Declination on this compass is read at a fixed mark above a turning degree ring, and the piece that carries the mark must also keep that ring from lifting and support the glass. Taking the bore's axis and a ledge in it as datum, the ledge runs from 32.6 to 34 mm radius; the degree ring is 32.5 mm in radius, lies 0.1 mm below the ledge and has lines from 26.9 to 29.2 mm, every tenth reaching 29.8. A round notch, 3 mm across at 33.3 mm radius, marks the line of sight, the glass lies 3.2 mm up on a 1.5 mm rubber cord centred at 33.25 mm radius that wants a fifth of squeeze, the needle sweeps to 25 mm, and the yearly need is 1,500.

A cord squeezed by a fifth is 1.2 mm high, which leaves 2 mm for the ring. That is a stock sheet thickness, so it is laser-cut from C260 brass, with key and pointer in the same outline, then tumbled and lacquered.

The ring runs from 31.4 to 33.9 mm radius. It rests on 1.3 mm of ledge and reaches 1.1 mm over the degree ring. The cord presses above the ledge, so its load doesn't clamp the degree ring.

A round lobe, 2.9 mm across, sits in the notch with 0.05 mm each side, which is under a tenth of a degree at that radius. The pointer is on the same line. It narrows from 1.5 mm at the ring's bore to a 0.3 mm tip at 29.3 mm radius, just outside the short lines and over the ends of the long ones, and well clear of the needle.

The model, in FreeCAD:

```python
"""Index ring. It carries the glass and keeps the degree ring down. Declination is read at its pointer."""

import FreeCAD as App
import Part
from FreeCAD import Vector
from math import asin, cos, sin

GLASS_SEAT_R = 34
SEAT_PLAY = 0.1
TICK_W = 0.3
INDEX_RI, INDEX_T = 31.4, 2
POINTER_R = 29.3
POINTER_W = 2
KEY_D = 3
KEY_R = 33.3


def taper(big, small):
    """Two circles on Y, each (place, radius), joined by their tangents."""
    (y0, r0), (y1, r1) = big, small
    lean = asin((r0 - r1) / (y1 - y0))
    (ax, ay), (bx, by) = [(r * cos(lean), y + r * sin(lean)) for y, r in (big, small)]
    a, b = Vector(ax, ay, 0), Vector(bx, by, 0)
    c, d = Vector(-bx, by, 0), Vector(-ax, ay, 0)
    edges = [
        Part.LineSegment(a, b).toShape(),
        Part.Arc(b, Vector(0, y1 + r1, 0), c).toShape(),
        Part.LineSegment(c, d).toShape(),
        Part.Arc(d, Vector(0, y0 - r0, 0), a).toShape(),
    ]
    return Part.Face(Part.Wire(edges))


ring = Part.makeCylinder(GLASS_SEAT_R - SEAT_PLAY, INDEX_T).cut(
    Part.makeCylinder(INDEX_RI, INDEX_T)
)
key = Part.makeCylinder((KEY_D - SEAT_PLAY) / 2, INDEX_T, Vector(0, -KEY_R, 0))
pointer = taper(
    (-INDEX_RI - POINTER_W / 2, POINTER_W / 2), (-POINTER_R - TICK_W / 2, TICK_W / 2)
).extrude(Vector(0, 0, INDEX_T))

result = ring.fuse(key).fuse(pointer).removeSplitter()
Part.show(result)
```
